- The outlet of a turbine nozzle, and the seat on which a spear shuts the water off. It is to give a clean jet of 105 mm at 44 m/s.
- Datum: the nozzle holder's front face and the jet axis.
- Holder: register bore 178 mm, 4 deep, its edge chamfered 0.6, leading to a 170 mm throat. An O-ring lies in its face, in a groove 190 across outside. Eight M8 threads on 206, the first at 22.5°.
- Spear: cone of 27.5° to the axis. When shut it is 125 across at 29 in front of the datum.
- The spear's drive presses with up to 30 kN, and a 13 bar surge adds 14 kN.
- A deflector sweeps past in front, so screw heads may not project.
- Fine sand passes at full speed after rain. The ring must be replaceable from the pit.
- 20 a year, plus spares.

Sand at 44 m/s wears this edge first, so it is a separate ring that unscrews from the front. It is turned from stainless 420, hardened to 50 HRC, then ground on the seat and register.

- The mouth is 125 mm, (125 / 105)² = 1.4 times the jet's area, because the water still contracts after leaving.
- Behind a 3 mm land lies the seat, a 27.5° cone 5 mm long that matches the spear. Under 44 kN it carries 44,000 / 1,043 mm² = 42 MPa. From there the bore widens to meet the 170 mm throat.
- The register is 3.5 mm long in a 4 mm recess, so the ring's flat face seats first and closes on the O-ring.
- The ring is 228 mm across and 32 thick. The spear's 44 kN and 21 kN of water pressure push it off, so each M8 screw holds 65 / 8 = 8.1 kN.
- Counterbores 9 mm deep sink the screw heads.

CAD program (OpenSCAD, mm):

```openscad
// Mouth ring. z = 0 is its front face, where the jet leaves; z runs upstream, and the holder's front face lies at z = 32.

$fn = 96;

SPIGOT_L = 4;
MOUTH_D = 125;
MOUTH_RING_D = 228;
MOUTH_RING_L = 32;
THROAT_D = 170;
MOUTH_SPIGOT = 178;
MOUTH_LAND = 3;
MOUTH_FIT = MOUTH_SPIGOT - 0.06;
MOUTH_COUNTERBORE = [15.5, 9, 1];  // diameter, depth, corner radius
SPEAR_ANGLE = 27.5;
M8_CLEARANCE = 9;
eps = 0.01;

mouth = MOUTH_D / 2;
outer = MOUTH_RING_D / 2;
spigot = MOUTH_FIT / 2;
back = MOUTH_RING_L + SPIGOT_L - 0.5;

function arc(centre, r, from, to, steps = 16) =
    [for (k = [0 : steps]) let (a = from + (to - from) * k / steps) centre + r * [cos(a), sin(a)]];

module on_circle(d, count, start = 0) {
    for (k = [0 : count - 1])
        rotate([0, 0, start + 360 * k / count])
            translate([d / 2, 0, 0])
                children();
}

module body() {
    fillet = 0.6;
    rotate_extrude($fn = 360)
        polygon(concat(
            [[mouth, 0], [outer - 1, 0], [outer, 1], [outer, MOUTH_RING_L]],
            arc([spigot + fillet, MOUTH_RING_L + fillet], fillet, 270, 180),
            [[spigot, back - 0.5], [spigot - 0.5, back], [THROAT_D / 2, back],
             [mouth + 5 * tan(SPEAR_ANGLE), MOUTH_LAND + 5], [mouth, MOUTH_LAND]]
        ));
}

module screw_hole() {
    d = MOUTH_COUNTERBORE[0];
    depth = MOUTH_COUNTERBORE[1];
    corner = MOUTH_COUNTERBORE[2];
    translate([0, 0, -eps])
        cylinder(d = M8_CLEARANCE, h = MOUTH_RING_L + 2 * eps);
    rotate_extrude()
        polygon(concat(
            [[0, -eps], [d / 2, -eps]],
            arc([d / 2 - corner, depth - corner], corner, 0, 90),
            [[0, depth]]
        ));
}

difference() {
    body();
    on_circle(206, 8, 22.5) screw_hole();
}
```
